Two of these hold the end plates of a miniature gearbox 6.1 mm apart, which makes 40,000 a year. The plates are 1.2 mm thick, with 2.5 mm holes for them. One plate stays on for good; the other goes on last and must come off for repair, with the M1.6 x 3 screws already used on the motor. Gear shafts stand 1.0 mm past the inner face of that last plate, and the posts should enter it before they do. A gear 7.08 mm across turns with its axis 5.65 mm from the post's, and the two posts are 4.4 mm apart. The load is a few newtons from the gears' torque.

With only a few newtons to carry, the post is set by fit and by ease of cutting, so it is turned in C360 brass.

The body is 6.1 mm long and 3.5 mm across. Its shoulders set the plates' distance, and it clears the gear by 5.65 - 3.54 - 1.75 = 0.36 mm. Both spigots are 1.1 mm long. That is 0.1 mm more than the gear shafts stand out, so the posts enter first, and 0.1 mm less than the plate's thickness, so the screw clamps the plate.

The permanent end is knurled to 2.53 mm and pressed into its 2.5 mm hole. The other is 2.47 mm and slips in. An M1.6 thread 3.8 mm deep takes the screw, which reaches 2.9 mm into the post.

The model, in CadQuery:

```python
"""Gearbox post."""

from math import radians, tan
import cadquery as cq

POST_D, POST_L, POST_SPIGOT = 3.5, 6.1, 1.1
POST_PRESS, POST_SLIP = 2.53, 2.47  # the pressed end is knurled
POST_THREAD, POST_DRILL, POST_DRILLED = 3.8, 1.25, 4.6
SMALL_SCREW_D = 1.6


def turned(*points):
    """A solid of revolution about Z from an outline of (radius, z)."""
    return cq.Workplane("XZ").polyline(points).close().revolve(360, (0, 0), (0, 1))


def post_outline():
    press, slip, body, top = POST_PRESS / 2, POST_SLIP / 2, POST_D / 2, POST_L + POST_SPIGOT
    return [(0, -POST_SPIGOT), (press - 0.15, -POST_SPIGOT), (press, 0.15 - POST_SPIGOT), (press, 0), (body, 0), (body, POST_L), (slip, POST_L), (slip, top - 0.1), (slip - 0.1, top), (0, top)]


bore = turned((0, 0), (SMALL_SCREW_D / 2, 0), (SMALL_SCREW_D / 2, -POST_THREAD), (POST_DRILL / 2, -POST_THREAD), (POST_DRILL / 2, -POST_DRILLED),
              (0, -POST_DRILLED - POST_DRILL / 2 / tan(radians(59))))
post = turned(*post_outline()).cut(bore.translate((0, 0, POST_L + POST_SPIGOT)))

result = post
```
